- Clamps the tilt of a small telescope, and keeps some drag on it when the clamp is eased.
- Datum: the centre of a 12.5 mm square brass post. The spindle is fixed in a 9.6 mm cross hole there.
- Two side plates, 2 mm thick, swing past with their inner faces 22.5 either side of the datum. Each has an arc slot 5.6 wide that moves over the spindle, and the slot's ends stop the tilt against it.
- Near side: an M5 knob outside the plate pinches it. Finger-tight, it pulls about 500 N.
- Far side: a nylon washer (10 × 5.3 × 1) lies against the plate's inside, then an M5 wave washer that needs a 0.8 mm gap. They press with about 35 N.
- Indoors, partly in view.
- Yearly need: 600.

One bar through the post can serve both plates: a shoulder to clamp against on the near side, a seat for the spring on the far side. I turn it from free-cutting brass bar and solder it into the post.

The middle is 9.5 mm across, which leaves 0.1 mm for solder in the hole. Its near end stops level with the plate's inner face. There the shoulder overlaps the slot by about 1.6 mm each side, so the knob pinches the plate and doesn't bend it.

The far end stops 1.8 mm short of its plate, the 1 mm washer plus the 0.8 mm gap. Both ends step down to 5 mm to run in the slots. The near one stands 5 mm past the plate for the knob's thread. At 500 N on the thread's stress area of about 14 mm², it sees 35 MPa.

CAD program (CadQuery, mm):

```python
"""Spindle. One bar through the post. The knob pinches the near plate against its shoulder; its stub carries the drag washers and runs in the far plate's slot."""

import cadquery as cq

EDGE = 0.3
WAVE_GAP = 0.8
SPINDLE_D = 5
SPINDLE_END = 5
SPINDLE_BAR_D = 9.5
DRAG_WASHER = (10, 5.3, 1)  # outside, bore, thickness
PLATE_T = 2
RING_D = 45
PLATE_Y = RING_D / 2
SPINDLE_TIP = PLATE_Y + PLATE_T + SPINDLE_END
SPINDLE_STUB = -PLATE_Y - PLATE_T - 0.5
DRAG_SEAT = WAVE_GAP + DRAG_WASHER[2] - PLATE_Y


bar = (
    cq.Workplane("XY", origin=(0, 0, DRAG_SEAT))
    .circle(SPINDLE_BAR_D / 2)
    .extrude(PLATE_Y - DRAG_SEAT)
    .faces("<Z or >Z")
    .edges()
    .chamfer(EDGE)
)

spindle = (
    cq.Workplane("XY", origin=(0, 0, SPINDLE_STUB))
    .circle(SPINDLE_D / 2)
    .extrude(SPINDLE_TIP - SPINDLE_STUB)
    .faces("<Z")
    .edges()
    .chamfer(0.5)
    .faces(">Z")
    .edges()
    .chamfer(0.6)
    .union(bar)
)

result = spindle
```
